- Closes the open right-hand end of a robot's shoulder barrel, over the motor's end.
- Barrel: flat end face, Ø124 outside (the datum), with three M3 threads 7 deep on Ø113, one of them at the top.
- Motor: 60 mm square with cut corners, on the barrel's axis. It stands 4 mm proud of the end face.
- Loads: hands and light knocks. Nothing bears on it in service.
- Technicians take it off to reach the motor's plugs, so screw heads must not catch sleeves.
- Indoors, IP40, visible from all sides.
- 1,000 a year.

A visible cover with almost no load, at 1,000 a year, suits ABS moulded in its final colour: it needs no painting. It has no undercut, so a plain two-plate mould makes it.

The cap is a shallow dish that starts flush with the Ø124 barrel and is 10 mm high. With a 3 mm skin it is 7 mm deep inside, which leaves 3 mm over the motor's end. The side leans in by 0.5 mm over its height for release, and the outer edge is rounded at 4.5 mm.

Each M3 cap screw sits in a Ø6.4 well on a 2.5 mm floor. Its head ends 4.5 mm below the outside, so nothing catches. Inside, a Ø10 boss round each well reaches down to the barrel's face, so the screws clamp solid plastic and don't bend the skin. The gate is on the underside, out of sight.

CAD program (CadQuery, mm):

```python
"""Shoulder cap. The origin is the middle of the barrel's end face; z points out of the barrel, and y up."""

import cadquery as cq

WIDE_SKIN = 3
BARREL_R = (62, 73)
SHOULDER_CAP_H = 10


def column(rows):
    """A round body along z through rows (z, radius)."""
    points = [(0, rows[0][0]), *[(r, z) for z, r in rows], (0, rows[-1][0])]
    return cq.Workplane("XZ").polyline(points).close().revolve(360, (0, 0, 0), (0, 1, 0))


SHOULDER_CAP_SCREWS = cq.Workplane("XY").polarArray((2 * BARREL_R[0] - 11) / 2, 90, 360, 3)
WELL_D, WELL_HOLE, WELL_FLOOR, BOSS_D = 6.4, 3.6, 2.5, 10


def with_wells(outside, room, screws):
    """Sinks a well for each screw head into the outside, and leaves a boss for it in the room."""
    well = column([(-1, WELL_HOLE / 2), (WELL_FLOOR, WELL_HOLE / 2), (WELL_FLOOR, WELL_D / 2), (50, WELL_D / 2 + 1)]).val()
    boss = column([(0, BOSS_D / 2), (50, BOSS_D / 2 + 1)]).val()
    skin = outside.cut(screws.eachpoint(lambda loc: well.moved(loc)))
    hollow = room.cut(screws.eachpoint(lambda loc: boss.moved(loc)))
    return skin, hollow


def cap_form(r, height, screws):
    def dish(inset):
        body = column([(-inset / 2, r - inset + inset / 40), (height - inset, r - inset - (height - inset) / 20)])
        return body.faces(">Z").edges().fillet(4.5 - inset)
    return with_wells(dish(0), dish(WIDE_SKIN), screws)


skin, hollow = cap_form(BARREL_R[0], SHOULDER_CAP_H, SHOULDER_CAP_SCREWS)

result = skin.cut(hollow)
```
